Breaker fingers with sharp edges grip a live contact inside a resin tube. A buried electrode must take the electric field off the air around them. Heights are from the seat: the top of the buried insert, on which the 10 mm bar under the contact lies.

- The contact's nose is at 120 mm and the fingertips reach back to 95 mm. Cover both, and go at least 20 mm past the nose.
- The tube's bore is about 159 mm across, its outside 236 mm. The full voltage lies toward the outside.
- A slot through the wall ends at 28 mm; the bore starts to widen at 184 mm.
- Resin must flow through the piece and bond on both sides.
- Three 4 mm wires, 120° apart, are soldered to its inner face near the lower rim, and 4 mm wire rings to both rims.
- Three pegs of 3 mm, in line with those wires, locate it at 106 mm.
- 6,000 a year.

Copper sheet 0.6 mm thick solders easily, isn't magnetic and rolls without force. I punch it flat with a cluster tool, roll it and weld the seam.

The hoop is 188 mm across. That sets it nearer the bore than the outside, because the outer resin carries the voltage. It is 114 mm tall, from 49 to 163 mm above the seat: clear of the slot below, and 43 mm past the nose above.

Eight rows of 48 round holes, 10 mm across, open about 45% of the surface, so that resin passes through and locks both sides together. They are at 12 mm pitch along the axis and 12.3 mm round it, which leaves at least 2 mm of metal between them.

The wires' three angles fall midway between columns of holes, so each wire has an unbroken strip to be soldered to. The 3.1 mm peg holes lie on the same strips at mid height, centred among four openings, with 2 mm of metal left all round.

The model, in CadQuery:

```python
"""Screen. z = 0 is its lower rim, 49 mm above the seat."""

import cadquery as cq

SCREEN_R = 94
SCREEN_T = 0.6
SCREEN_H = 114
MESH_HOLE, MESH_PITCH, MESH_ROWS, MESH_COLUMNS = 10, 12, 8, 48
MESH_Z = (SCREEN_H - (MESH_ROWS - 1) * MESH_PITCH) / 2
HOOP_ARCS = 3 * MESH_COLUMNS  # arcs round the screen and its rings; their butt seams are drawn shut
PEG_D = 3
PEG_L = 2
JOINT_PLAY = 0.1  # for solder and glue


def turn(angle):
    return cq.Location((0, 0, 0), (0, 0, 1), angle)


LEAD_PLACES = [turn(60 + 120 * i) for i in range(3)]  # astride the bar slot
EYE_PLACES = [place * cq.Location((SCREEN_R - SCREEN_T / 2, 0, SCREEN_H / 2)) for place in LEAD_PLACES]
MESH_PLACES = [
    turn((column + 0.5) * 360 / MESH_COLUMNS) * cq.Location((SCREEN_R, 0, MESH_Z + row * MESH_PITCH))
    for column in range(MESH_COLUMNS)
    for row in range(MESH_ROWS)
]


def hoop(width, height):
    """A thin section rolled to the screen's radius, in short true arcs."""
    arc = (
        cq.Workplane("XZ")
        .moveTo(SCREEN_R, height / 2)
        .rect(width, height)
        .revolve(360 / HOOP_ARCS, (0, 0, 0), (0, 1, 0))
        .val()
    )
    arcs = [arc.moved(turn(360 * i / HOOP_ARCS)) for i in range(HOOP_ARCS)]
    return arcs[0].fuse(*arcs[1:])


sheet = hoop(SCREEN_T, SCREEN_H)
opening = cq.Workplane("YZ").cylinder(MESH_HOLE, MESH_HOLE / 2).val()
eye = cq.Workplane("YZ").cylinder(PEG_L, (PEG_D + JOINT_PLAY) / 2).val()
screen = sheet.cut(
    *[opening.moved(place) for place in MESH_PLACES],
    *[eye.moved(place) for place in EYE_PLACES],
)

result = cq.Workplane(obj=screen)
```
